Design the main beam of an overhead loader, along which a carriage of 76 kg runs; 37 kg of that hangs 435 mm in front of the beam's middle. Taking x from the left leg, the beam rests on seats 420 long at 0 and 3,500, the carriage's middle travels from -845 to 1,755, and its end stops reach out to -1,145 and 2,055. On top it takes three guide beds, 180 wide, by M6 screws at 65 either side of the middle and at 150 and 450 either side of x = -570, 450 and 1,470; at the rear, cable trays by M6 at x = 455, 835, 1,665 and 1,815, 35 above the underside, and a shelf by M5 at 130 and 190, 90 above it. Sag may reach 0.5 mm and twist 0.2 mrad; 120 a year.

The load hangs to one side, so the beam must resist twist as well as sag, and that calls for a closed section. I choose S235 rectangular tube, 200 wide, 120 high, 6 mm wall. The 200 mm side lies flat to carry the beds.

The offset load makes 158 N·m. With a torsion constant of about 19 million mm⁴, the tube twists 0.09 mrad at midspan and about the same at the carriage's far left place. Under 76 kg it sags 0.36 mm between the legs and 0.42 mm on the overhang.

It is sawn to 4,930 mm. The left end lies 5 mm past the end stop, the right end 70 mm past the edge of its seat. At about 140 kg it is handled by hoist. No face is milled: the beds are aligned on top of it. All 30 fixing holes are tapped straight into the wall, 24 on top and six at the rear.

The model, in build123d:

```python
"""Beam."""

from build123d import *

def both(offset, middle=0):
    return [middle - offset, middle + offset]


def row(pitch, count, middle=0):
    return [middle + pitch * (k - (count - 1) / 2) for k in range(count)]


def spots(normal, x, y, z):
    """Places on a face that looks along normal, one for each combination of x, y and z."""
    xs, ys, zs = (v if isinstance(v, list) else [v] for v in (x, y, z))
    return [Plane((a, b, c), z_dir=normal).location for a in xs for b in ys for c in zs]


def under(places, depth):
    return [place * Pos(0, 0, -depth) for place in places]


def on(seats, places):
    """Places of a piece, seen from the piece or link that it sits on."""
    return [seat * place for seat in (seats if isinstance(seats, list) else [seats]) for place in places]


UP = (0, 0, 1)
REAR = (0, 1, 0)
HANGING = (Align.CENTER, Align.CENTER, Align.MAX)
RAIL_PITCH = 60
TUBE_R = 12
BEAM_W, BEAM_H, BEAM_WALL = 200, 120, 6
BEAM_LEFT, BEAM_RIGHT = -1150, 3780
BED_T = 11
BED_COUNT = 3
GROUT_T = 4
PAD_T = GROUT_T + BED_T
PAD_TOP = BEAM_H + PAD_T
RAIL_Y, RAIL_MIDDLE, BED_RAIL_HOLES = 65, 450, 17
BED_L = RAIL_PITCH * BED_RAIL_HOLES
BEDS = [Pos(x, 0, PAD_TOP) for x in row(BED_L, BED_COUNT, RAIL_MIDDLE)]
BED_STATIONS = row(5 * RAIL_PITCH, 4)
BED_SCREWS = spots(UP, BED_STATIONS, both(RAIL_Y), 0)
TRAY_T = 2
TRAY_Z = -78
TRAYS = {"Long tray": (645, 440), "Short tray": (1740, 210)}  # middle, length
TRAY_SCREW_Z, TRAY_SCREW_IN = 113, 30
SHELF_T = 2
SHELF_SCREW_Z = 36
CABLE_SHELF, CABLE_SHELF_AT = (100, 110), Pos(160, BEAM_W / 2, 54)  # length, width


def holes(places, diameter, depth):
    with Locations(*places):
        Cylinder(diameter / 2, depth, align=HANGING, mode=Mode.SUBTRACT)


def tray_screws(length):
    return spots(REAR, both(length / 2 - TRAY_SCREW_IN), TRAY_T, TRAY_SCREW_Z)


def shelf_screws(size):
    return spots(REAR, both(size[0] / 2 - 20), SHELF_T, SHELF_SCREW_Z)


TRAY_SEATS = {name: Pos(x, BEAM_W / 2, TRAY_Z) for name, (x, _) in TRAYS.items()}

with BuildPart() as beam:
    with BuildSketch(Plane.YZ.offset(BEAM_LEFT)):
        with Locations((0, BEAM_H / 2)):
            RectangleRounded(BEAM_W, BEAM_H, TUBE_R)
            RectangleRounded(BEAM_W - 2 * BEAM_WALL, BEAM_H - 2 * BEAM_WALL, TUBE_R - BEAM_WALL, mode=Mode.SUBTRACT)
    extrude(amount=BEAM_RIGHT - BEAM_LEFT)
    for name, (_, length) in TRAYS.items():
        holes(on(TRAY_SEATS[name], under(tray_screws(length), TRAY_T)), 6, BEAM_WALL)
    holes(on(CABLE_SHELF_AT, under(shelf_screws(CABLE_SHELF), SHELF_T)), 5, BEAM_WALL)
    holes(on(BEDS, under(BED_SCREWS, PAD_T)), 6, BEAM_WALL)

result = beam.part
```
